Wires pulled out of a cut steel conduit must not touch its edge. Design the insert that guards them inside an iron collar.

Distances run forward from the collar's rear face. The socket is 22 mm across and ends in a shoulder at 12. A 16.9 throat follows, with a 0.4 chamfer at its entry. At 14.9 it steps out to 18, and the collar ends at 15.5. The insert goes in by hand from the socket side and may stand 4 mm out at the front.

The conduit's end pushes against it and needs at least 10 mm of socket. Its bore is 16.05 and can sit 0.33 off centre; for the smallest conduit, 20.96 outside, these become 15.67 and 0.52. Leave 13 mm or more clear for the wires. Rating: 90 °C at least, and self-extinguishing. Quantity: 100,000 a year.

A snap-in guard has to flex once and then stay put at 90 °C, which suits a heat-stabilised, flame-retardant nylon. It is moulded on a core pin, with two side slides forming the groove between flange and lip, and twelve blades in the mould's front half forming the slots.

The flange is 1 mm thick and 21.4 across. It stops the conduit's end, passes the push to the iron shoulder, and leaves 11 mm of socket. The lip is 17.2 across and catches 0.15 a side on the step; in use the conduit's end holds the liner there too. Its nose tapers to 16.6, so it starts by hand. A closed lip wouldn't go home by hand: squeezed by 1.7%, dry nylon carries about 42 MPa, the lip's 3.4 mm² of section then presses on the throat with 2π × 143 = 900 N, and at a friction of 0.3 it takes some 270 N to slide through, where a thumb gives about 100.

So twelve slots, 1.2 wide, run from the front to 0.1 short of the flange. They part lip and neck into fingers, 1.28 thick and 34.9 wide in all, which bend in by 0.15 at 3.05 from their roots. That strains them 1.5 × 1.28 × 0.15 / 3.05² = 3.1%, and takes 2,400 × 34.9 × 1.28³ × 0.15 / (4 × 3.05³) = 230 N, so they slide through at 70 N, within a thumb's push. A 17.4 lip would strain them 5.2% and need 116 N. Behind the slots the liner is a whole ring, and covers the conduit's edge all round.

The lip stands 0.25 clear of the step for tolerance, and a neck of 16.96 grips the throat so that the liner doesn't rattle.

The bore is 14.3 at the front and opens 0.7° a side to 14.46, which keeps the off-centre edge of a nominal conduit 0.46 behind it. The smallest conduit's edge comes to 7.315 from the axis, and the bore's rear is at 7.232, so that edge lies 0.08 behind it. With a 14.7 bore it would stand 0.12 proud and wires could touch it. The narrower bore still leaves more than 13 for the wires. Both bore ends are rounded 0.4 for the wires.

The model, in build123d:

```python
"""Throat liner. z runs forward along the collar's axis from its rear face. The lip snaps over the throat's step, and the flange stops the conduit."""

from math import radians, tan
from build123d import *

BODY_L = 15.5
SOCKET_L = 12
THROAT_D = 16.9
RECESS_L = 0.6
LINER_BORE, LINER_DRAFT = 14.3, 0.7  # covers the edge of the smallest conduit, off centre
NECK_D, END_PLAY = THROAT_D + 0.06, 0.25  # the fingers give 3% on their way in, and the neck then grips the throat
LIP_D, LIP_TIP_D, LIP_H, LIP_ROUND = 17.2, 16.6, 2.2, 0.4
FLANGE_D, FLANGE_T = 21.4, 1
SLOTS, SLOT_W, SLOT_END = 12, 1.2, 0.1  # they part lip and neck into fingers, and end just short of the flange

bore, neck, lip = LINER_BORE / 2, NECK_D / 2, LIP_D / 2
rear, barb, tip = SOCKET_L - FLANGE_T, BODY_L - RECESS_L + END_PLAY, BODY_L + LIP_H
rear_bore, crown = bore + (tip - rear) * tan(radians(LINER_DRAFT)), BODY_L + LIP_H / 2
with BuildPart() as liner:
    with BuildSketch(Plane.XZ) as section:
        Polygon((rear_bore, rear), (FLANGE_D / 2, rear), (FLANGE_D / 2, SOCKET_L), (neck, SOCKET_L), (neck, barb),
                (lip, barb), (lip, crown), (LIP_TIP_D / 2, tip), (bore, tip), align=None)
        fillet(section.vertices().sort_by_distance((lip, crown))[0], LIP_H)
        for corner in ((rear_bore, rear), (neck, SOCKET_L), (LIP_TIP_D / 2, tip), (bore, tip)):
            fillet(section.vertices().sort_by_distance(corner)[0], LIP_ROUND)
    revolve(axis=Axis.Z)
    with BuildSketch(Plane.XY.offset(SOCKET_L + SLOT_END)):
        with PolarLocations(neck, SLOTS):
            Rectangle(FLANGE_D - NECK_D, SLOT_W)
    extrude(amount=BODY_L, mode=Mode.SUBTRACT)

result = liner.part
```
